- Carries and turns the drive wheel of a tow tractor.
- Positions run along the shaft from the steering axis, plus toward the gears.
- Wheel flange: hub from −24 to 8 mm, bore tapered 1:10 and 33.3 mm across at −7, key 8 × 7 × 22. A 4 mm washer and an M24 × 1.5 nut, 24 high, draw it on.
- Shaft seal 35 × 52 × 7, from 14 to 21.
- Taper roller bearing 30207, bore 35, inner ring ending at 41.25.
- Crown wheel, shrunk on from 65 to 96: bore 44, key 12 × 8 × 25.
- A 2 mm washer, then bearing 30205, bore 25, inner ring ending at 113.
- The tyre's middle is at −4. It puts up to 5.9 kN across the shaft. Torque reaches 400 N m.
- Runs in oil inside the seal. 150 a year.

Bearings, seal and gear set most diameters, so I check the slimmest section that carries the wheel's full bending, the 35 mm seat at the first bearing. Taking the full 45 mm from the tyre's middle to the ring's inner face, bending is 5,900 × 45 / 4,209 mm³ = 63 MPa. Torsion at 400 N m is 48 MPa. Together that makes 104 MPa.

Quenched and tempered 42CrMo4 leaves ample room for the notches at shoulder and keyseats, under a load that reverses every turn. The shoulder's inner corner, at 41.25, lies just where bending peaks, and left sharp it would start a crack. So it has a 1 mm radius, which holds the bending stress in the corner to about 2.3 × 63 = 145 MPa; the bearing ring's own 1.5 mm corner clears that.

Between bearing and crown wheel a 52 mm collar gives both a shoulder. It is chamfered to 44 mm on the bearing's side, to bear on the inner ring only. From there the diameters step down to both ends, so every part slides on from its own side.

The shaft is turned from bar. The seats of bearings, seal and crown wheel are ground.

CAD program (CadQuery, mm):

```python
"""Hub shaft."""

import cadquery as cq

LEAD_IN = 0.5
H7_BORE = 0.02
M5_SEAT = 0.015  # a shaft's oversize under a bearing ring that turns with it, ISO 286 m5
HUB_BEARING, COVER_BEARING = (35, 72, 18.25, 17, 15), (25, 52, 16.25, 15, 13)  # 30207, 30205: bore, outside, width, cone, cup
SETTING_SHIM_T = 1
HUB_FLOOR_Y = 22
HUB_CUP_Y = HUB_FLOOR_Y + SETTING_SHIM_T
CROWN_Y = (65, 96)
CROWN_BORE = 44
SHIM_T = 2
CROWN_SEAT_D = CROWN_BORE + H7_BORE + 0.06  # shrunk on: the fit alone carries 800 N m
COVER_CUP_Y = CROWN_Y[1] + SHIM_T + COVER_BEARING[2]
FLANGE_HUB_Y = (-24, 8)
HUB_TAPER = 1 / 10
HUB_TAPER_Y = (-22, 10)
HUB_THREAD, HUB_WASHER, HUB_NUT = (24, 1.5), (25, 44, 4), (36, 24)
HUB_KEY = (8, 7, 22, 4)
CROWN_KEY = (12, 8, 25, 5)


def key_seat(key, shaft, middle):
    width, _, length, depth = key
    floor = shaft / 2 - depth
    return cq.Workplane("YZ", origin=(floor, 0, middle)).slot2D(length, width, 90).extrude(shaft - floor)


def taper_r(y):
    """Of the hub shaft's taper."""
    return (HUB_BEARING[0] + M5_SEAT - (HUB_TAPER_Y[1] - y) * HUB_TAPER) / 2


HUB_SHAFT_Y = FLANGE_HUB_Y[0] - HUB_WASHER[2] - HUB_NUT[1] - 3, COVER_CUP_Y - 1.25
HUB_KEY_Y, CROWN_KEY_Y = (HUB_TAPER_Y[0] + FLANGE_HUB_Y[1]) / 2, sum(CROWN_Y) / 2
FLANGE_BORE, HUB_COLLAR_D = round(2 * taper_r(HUB_KEY_Y), 1), 52
SHOULDER_R = 1  # in the corner behind the first bearing, where bending peaks; the ring's own corner is 1.5

(end, tail), (small, large), shoulder, stub = HUB_SHAFT_Y, HUB_TAPER_Y, HUB_CUP_Y + HUB_BEARING[2], HUB_THREAD[0] / 2
near, far, collar, seat = taper_r(large), (COVER_BEARING[0] + M5_SEAT) / 2, HUB_COLLAR_D / 2, CROWN_SEAT_D / 2

shaft = (
    cq.Workplane("XZ")
    .polyline([
        (0, end),
        (stub - 1.5, end), (stub, end + 1.5),
        (stub, small),
        (taper_r(small) - LEAD_IN, small), (taper_r(small + LEAD_IN), small + LEAD_IN),
        (near, large),
        (near, shoulder),
        (collar - 4, shoulder), (collar, shoulder + 4),
        (collar, CROWN_Y[0] - LEAD_IN), (collar - LEAD_IN, CROWN_Y[0]),
        (seat, CROWN_Y[0]),
        (seat, CROWN_Y[1] - LEAD_IN), (seat - LEAD_IN, CROWN_Y[1]),
        (far, CROWN_Y[1]),
        (far, tail - 1), (far - 1, tail),
        (0, tail),
    ])
    .close()
    .revolve(360, (0, 0, 0), (0, 1, 0))
)
shaft = (
    shaft.edges("%CIRCLE")
    .filter(lambda e: abs(e.Center().z - shoulder) < 0.01 and abs(e.radius() - near) < 0.01)
    .fillet(SHOULDER_R)
)
shaft = shaft.cut(key_seat(HUB_KEY, FLANGE_BORE, HUB_KEY_Y))
shaft = shaft.cut(key_seat(CROWN_KEY, CROWN_BORE, CROWN_KEY_Y))

result = shaft
```
